- Closes one side of a dishwasher's cabinet below the wash chamber. It comes off for service, and one part should fit left and right.
- Datum: x from the machine's middle plane, y from the middle of the bay, z from the plinth's underside.
- Plinth: outer face at x 308, 55 mm high, with M6 threads at y ±266, z 33.
- Chamber deck above: underside at z 570, with 6 mm pins pointing 10 mm down at x 297, y ±240. A 3 mm foam strip goes between deck and panel.
- Rim above: outer face at x 315; the panel may not stand out past it.
- Front corner post: fills x 274 to 306, y −324.5 to −292.5. Rear wall at y 307.5.
- Splashes and wiping; no load but a knock.
- 3,000 a year.

Nothing but knocks loads this panel, so it is 0.8 mm stainless 304, laser cut and folded. Stiffness comes from the folds: a 25 mm top flange and 8 mm flanges down both ends.

The outer face lies at x 314, 1 mm inside the rim. Near the foot the sheet steps in at 45° to lie flat on the plinth, where two screws hold it.

The deck's pins locate the top flange through 7.5 mm holes, so the fitter lifts the panel on and needs screws only at the foot. The flange ends 2 mm under the deck, which squeezes the 3 mm foam to 2 mm and keeps run-off out along the flange. Flange and foam stop 18 mm short of each end, where a gap of 3.6 mm stays open under the deck. Water that drips in there lands on the step at the foot and seeps out over the plinth's face.

The top flange is cut back 18 mm at each end. One notch clears the corner post. The other makes the panel symmetrical, so the same part turns round for the opposite side.

CAD program (FreeCAD, mm):

```python
"""Side panel; here z counts from the floor, 130 mm below the plinth's underside."""

import math

import FreeCAD as App
import Part
from FreeCAD import Vector

SKIN = 0.8
FRAME = 2
SCREW_HOLE = 6.6
SET_HOLE = 7.5  # for the deck's 6 mm pins, with play to suit the welded frame
HALF = 315
BASE_X = 308
BASE_Z = 130
PLINTH = 55
DECK_Z = 700
PANEL_X = HALF - 1
PANEL_TOP = DECK_Z - 2
PANEL_FLANGE = 25
SIDE_HALF = 306.5
SIDE_NOTCH = 18
SIDE_SCREW = 266
SCREW_Z = 163
SIDE_PIN = (297, 240)
BOTH = (1, -1)


def bend(body, radius, *corners):
    """Round the long edges that run along Y through the (x, z) corners."""
    edges = []
    for cx, cz in corners:
        middle = Vector(cx, 0, cz)
        edges.append(min(body.Edges, key=lambda e: e.CenterOfMass.distanceToPoint(middle)))
    return body.makeFillet(radius, edges)


def pierce(normal, d, points, depth=10):
    """Pins for holes, to a depth on each side of the plane."""
    return [Part.makeCylinder(d / 2, 2 * depth, p - normal * depth, normal) for p in points]


x, skirt, top, step = PANEL_X - SKIN / 2, BASE_X + SKIN / 2, PANEL_TOP - SKIN / 2, BASE_Z + PLINTH
web = SIDE_HALF - 2 * SKIN
knee = step - x + skirt
t = SKIN / 2
miter = t * math.tan(math.radians(22.5))

# the folded sheet, from the top flange down to the skirt
outside = [(x + t, top + t), (x + t, step - miter), (skirt + t, knee - miter)]
inside = [(skirt - t, knee + miter), (x - t, step + miter), (x - t, top - t)]
profile = (
    [(x - PANEL_FLANGE, top + t)]
    + outside
    + [(skirt + t, BASE_Z), (skirt - t, BASE_Z)]
    + inside
    + [(x - PANEL_FLANGE, top - t)]
)
outline = Part.makePolygon([Vector(px, -web, pz) for px, pz in profile + profile[:1]])
panel = Part.Face(outline).extrude(Vector(0, 2 * web, 0))
panel = bend(panel, 2 * SKIN, outside[0], outside[1], inside[0])
panel = bend(panel, SKIN, outside[2], inside[1], inside[2])

# the top flange clears the corner posts
notches = [
    Part.makeBox(60, 2 * SIDE_NOTCH, 5, Vector(x - 30, s * SIDE_HALF - SIDE_NOTCH, top - 1.5 * SKIN))
    for s in BOTH
]
panel = panel.cut(notches)

# the folded side edges
z = step + 15
center = Vector(PANEL_X - 2 * SKIN, web, z)
diagonal = Vector(math.sqrt(0.5), math.sqrt(0.5), 0)
p1 = Vector(BASE_X - FRAME, SIDE_HALF, z)
p2 = Vector(PANEL_X - 2 * SKIN, SIDE_HALF, z)
p3 = Vector(PANEL_X, web, z)
p4 = Vector(PANEL_X - SKIN, web, z)
p5 = Vector(PANEL_X - 2 * SKIN, SIDE_HALF - SKIN, z)
p6 = Vector(BASE_X - FRAME, SIDE_HALF - SKIN, z)
outline = Part.Wire([
    Part.LineSegment(p1, p2).toShape(),
    Part.Arc(p2, center + diagonal * (2 * SKIN), p3).toShape(),
    Part.LineSegment(p3, p4).toShape(),
    Part.Arc(p4, center + diagonal * SKIN, p5).toShape(),
    Part.LineSegment(p5, p6).toShape(),
    Part.LineSegment(p6, p1).toShape(),
])
edge = Part.Face(outline).extrude(Vector(0, 0, top - step - 15 - 1.5 * SKIN))
panel = panel.multiFuse([edge, edge.mirror(Vector(0, 0, 0), Vector(0, 1, 0))])

panel = panel.cut(
    pierce(Vector(1, 0, 0), SCREW_HOLE, [Vector(skirt, s * SIDE_SCREW, SCREW_Z) for s in BOTH])
)
panel = panel.cut(
    pierce(Vector(0, 0, 1), SET_HOLE, [Vector(SIDE_PIN[0], s * SIDE_PIN[1], top) for s in BOTH])
)

result = panel.removeSplitter()
Part.show(result)
```
